When a robot finger's first bone curls by 90°, a small link makes its tip curl by another 90°. It crosses the bone diagonally from a pin in the palm to a pin in the tip.

- Both pins are 2 mm thick; the link turns on them. Centre distance: 40.9 mm.
- It runs in slots at least 2.6 mm wide.
- The bone's two joint pins, 3 mm thick, pass through the same slots. The link's centre line comes within 3.27 mm of the knuckle pin's centre with the finger fully curled, and of the middle joint pin's with it straight, each time 5 mm from the nearest end pin.
- A load of 16 N on the end of a 48 mm tip pulls the link with at most 16 × 48 / 3.27 = 235 N.

Four fingers on each of two hands: 8,000 links a year. Sweat and dust get in.

The joint pins decide the shape. From the link's centre line to a pin's surface there are 3.27 − 1.5 = 1.77 mm in the curled finger. An eye round a 2 mm pin needs more than that, so the link is a dog-bone: 4.6 mm eyes and a 2.4 mm waist. The waist is already at full depth 5 mm from the end pin, where the joint pin passes, and clears it by almost 0.6 mm.

It is laser-cut from 2 mm stainless 304, which stands sweat and leaves at least 0.3 mm a side in the slots. At 8,000 a year a flat blank with two drilled holes keeps it cheap.

Strength follows easily. The waist has 4.8 mm² and the eyes 5 mm² beside the holes, so 235 N gives just under 50 N/mm². The 2.1 mm holes leave 0.1 mm of play on each pin. With the finger straight, the end of the tip can then move by 0.2 × 48 / 3.27 = 2.9 mm. A grip always pulls the link and takes this up; only a free fingertip wobbles.

The part in OpenSCAD (millimetres):

```openscad
// Finger link.

$fn = 96;
eps = 0.01;

PHALANX = 40;
COUPLER = 6;
THICKNESS = 2;
EYE = 2.3;     // radius round each pin
PIN_HOLE = 2.1;
NECK = 3;      // radius of the hollows between eye and shank
NECK_AT = [4.2, 3.6];  // their centres, from the pin

function polar(radius, angle) = radius * [cos(angle), sin(angle)];

ANCHOR = polar(COUPLER, -45);    // the coupler's pin in the palm
TIP_PIN = polar(COUPLER, -135);  // and in the fingertip, from the middle joint

function coupler_length(phalanx) = norm(ANCHOR - TIP_PIN + [0, phalanx]);

// Direction of the belt's outward normal between two wheels (u, v, radius).
function belt_normal(a, b) =
    atan2(b[1] - a[1], b[0] - a[0])
    - acos((a[2] - b[2]) / norm([b[0] - a[0], b[1] - a[1]]));

function turn(angle) = ((angle % 360) + 360) % 360;

// The outline of a belt laid anticlockwise round circles (u, v, radius);
// it passes a negative radius on the other side.
module wrap(wheels) {
    n = len(wheels);
    normals = [for (k = [0 : n - 1]) belt_normal(wheels[k], wheels[(k + 1) % n])];
    polygon([
        for (k = [0 : n - 1])
            let (
                w = wheels[k],
                start = normals[(k + n - 1) % n],
                sweep = turn(normals[k] - start) - (w[2] < 0 ? 360 : 0),
                steps = max(1, ceil(abs(sweep) * $fn / 360))
            )
            for (i = [0 : steps])
                [w[0], w[1]] + polar(w[2], start + sweep * i / steps)
    ]);
}

module finger_link(phalanx) {
    length = coupler_length(phalanx);
    u = NECK_AT[0];
    v = NECK_AT[1];
    difference() {
        linear_extrude(THICKNESS, center = true)
            wrap([
                [0, 0, EYE],
                [u, v, -NECK],
                [u, length - v, -NECK],
                [0, length, EYE],
                [-u, length - v, -NECK],
                [-u, v, -NECK]
            ]);
        for (y = [0, length])
            translate([0, y, 0])
                cylinder(d = PIN_HOLE, h = THICKNESS + 2 * eps, center = true);
    }
}

finger_link(PHALANX);
```
